On the undriven side of a multirotor's camera cradle, two of these hold the ball bearings of the tilt axle, with their outer faces 35 mm apart, and a third stands 3 mm outside them as a guard, where the 6 mm axle ends within its thickness. From the tilt axis, clamps on a 25 mm tube are bolted with M3 at 17 and 55 mm back and 16.5 mm above and below; the bearings are 13 mm across and 5 mm wide, with a 15 × 1.1 mm flange. In a hard landing the inner bearing presses with 49 N; 180 pieces are needed yearly for dry, dusty use.

The load lies in the plane of the plate, so thin sheet is stiff enough: 49 N on a 13 mm seat in 2 mm of material is 1.9 MPa. I rout it from woven carbon and epoxy (entered as phenolic laminate, the nearest grade) and ream the bearing seat to 13.02 mm. The bearing's flange rests on the outside face and sets its depth.

Four 3.2 mm holes take the clamp bolts. The plate is 42 mm high round them and narrows to a nose 13 mm ahead of the axis, which leaves about 6.5 mm of material in front of the seat. A 22 mm square window between the bolts saves mass.

The guard is the same piece. It needs a hole for the axle's end anyway, and the bearing seat gives one with 3.5 mm of clearance all round.

The part in CadQuery (millimetres):

```python
"""Pivot plate."""

import cadquery as cq

PLATE = 2
M3_CLEAR = 3.2
SLIP = 0.02
BOLT = 16.5  # tube axis to each of a clamp's two bolts
F686 = (13, 5, 15, 1.1)  # outside, width, flange and its thickness
PIVOT_CLAMPS = (17, 55)
PIVOT_NOSE = 13
PIVOT_HALF = 21


def bolts(stations):
    """The bolts of clamps that stand along X."""
    return [(x, side * BOLT) for x in stations for side in (1, -1)]


def pivot_nose():
    front = PIVOT_CLAMPS[0] - 6
    return [(front, PIVOT_HALF), (-PIVOT_NOSE, 9), (-PIVOT_NOSE, -9), (front, -PIVOT_HALF)]


window = (
    cq.Workplane("XY")
    .center(sum(PIVOT_CLAMPS) / 2, 0)
    .rect(22, 22)
    .extrude(PLATE)
    .edges("|Z")
    .fillet(5)
)

end = PIVOT_CLAMPS[1] + 5.5
result = (
    cq.Workplane("XY")
    .polyline(pivot_nose() + [(end, -PIVOT_HALF), (end, PIVOT_HALF)])
    .close()
    .extrude(PLATE)
    .edges("|Z")
    .fillet(4)
    .faces(">Z")
    .workplane(origin=(0, 0, 0))
    .hole(F686[0] + SLIP)
    .pushPoints(bolts(PIVOT_CLAMPS))
    .hole(M3_CLEAR)
    .cut(window)
)
```
